Two sensors look down past the end of a suitcase held in a robot's gripper, and this part holds them. Take the gripper's centre line and the top face of its main plate as datum. The plate has two M6 threads 272 mm out, at −14 and +44 mm across, and ends at 290 mm; beams under it end at 313 mm.

Both sensors stand on one upright plane 322 mm out, each on two M5 screws. The long one weighs 0.42 kg, with its screws at −230 and +10 across, 242 mm down. The other weighs 0.78 kg, with its screws at 133 and 237 across, 218 mm down. Hard stops reach 2 g. The yearly need is 1,500, for a dusty indoor hall.

A flat face and a foot at right angles make a one-fold sheet part. I cut it by laser from 3.04 mm S235, fold it once at 4 mm inside radius, and paint it black.

The foot lies on top of the plate and is 90 mm wide, enough for both M6 screws. The face hangs down outside the beams with 6 mm to spare. It stays 90 mm wide at the fold and spreads to 490 mm lower down, where the sensors need it, so there is little sheet that carries nothing.

In a 2 g stop the sensors put 5.3 N m on the fold, and the sheet's own mass about as much again. The fold's section modulus is 90 × 3.04² / 6 = 139 mm³, which gives about 77 MPa, well below yield. Clearance holes of 5.5 and 6.6 mm leave some room to align the sensors. All corners are rounded, as people reach past it.

The model, in CadQuery:

```python
"""Sensor bracket. Hangs over the gripper's end, with its foot folded onto the gripper plate.

Places on the face are listed in (y, z): y across, and z up from the robot's tool flange, which lies 170 mm above the plate's top face.
The foot's screws are listed by their distance out from the gripper's centre line, and then y.
In the solid, x runs up from 40 mm below the plate's top face, y across, and z inward from the plane on which the sensors stand.
"""

import math
import cadquery as cq

CLEAR = {3: 3.4, 4: 4.5, 5: 5.5, 6: 6.6, 8: 9, 10: 11, 12: 13.5, 16: 17.5, 20: 22, 24: 26}
HOOD_T = 3.04
ADAPTER_H = 170

SENSOR_X, SENSOR_BRACKET_SCREWS = 319, [(272, -14), (272, 44)]
EDGE_SENSOR_SCREWS = [(-230, -412), (10, -412)]
HEIGHT_SENSOR_SCREWS = [(133, -388), (237, -388)]

radius = 4
outer = radius + HOOD_T
fold = 40 - radius  # where the bend starts
foot = SENSOR_X + HOOD_T  # height of the gripper's centre line
face = [(60, -246, 20), (250, -306, 30), (250, -440, 8), (110, -440, 20), (40, -430, 20), (-240, -430, 8), (-240, -392, 8), (-30, -366, 30)]

# Face, with the sensors' screw holes
corners = [(z + ADAPTER_H + 40, y, r) for y, z, r in face]
plate = (
    cq.Workplane("XY")
    .polyline([(fold, -30), (fold, 60)] + [(x, y) for x, y, r in corners])
    .close()
    .extrude(HOOD_T)
)
for x, y, r in corners:
    plate = plate.edges("|Z").edges(cq.selectors.NearestToPointSelector((x, y, HOOD_T / 2))).fillet(r)
sensor_holes = (
    cq.Workplane("XY")
    .pushPoints([(z + ADAPTER_H + 40, y) for y, z in EDGE_SENSOR_SCREWS + HEIGHT_SENSOR_SCREWS])
    .circle(CLEAR[5] / 2)
    .extrude(HOOD_T)
)
plate = plate.cut(sensor_holes)

# Bend and foot, with the holes for the bracket's screws
s = math.sqrt(0.5)
flange = (
    cq.Workplane("XZ", origin=(0, 60, 0))
    .moveTo(fold, 0)
    .threePointArc((fold + outer * s, outer - outer * s), (fold + outer, outer))
    .lineTo(fold + outer, foot - 260)
    .lineTo(fold + radius, foot - 260)
    .lineTo(fold + radius, outer)
    .threePointArc((fold + radius * s, outer - radius * s), (fold, HOOD_T))
    .close()
    .extrude(90)
    .edges("|X and >Z")
    .fillet(5)
)
foot_holes = (
    cq.Workplane("YZ", origin=(fold + radius, 0, 0))
    .pushPoints([(y, foot - x) for x, y in SENSOR_BRACKET_SCREWS])
    .circle(CLEAR[6] / 2)
    .extrude(HOOD_T)
)
flange = flange.cut(foot_holes)

result = plate.union(flange)
```
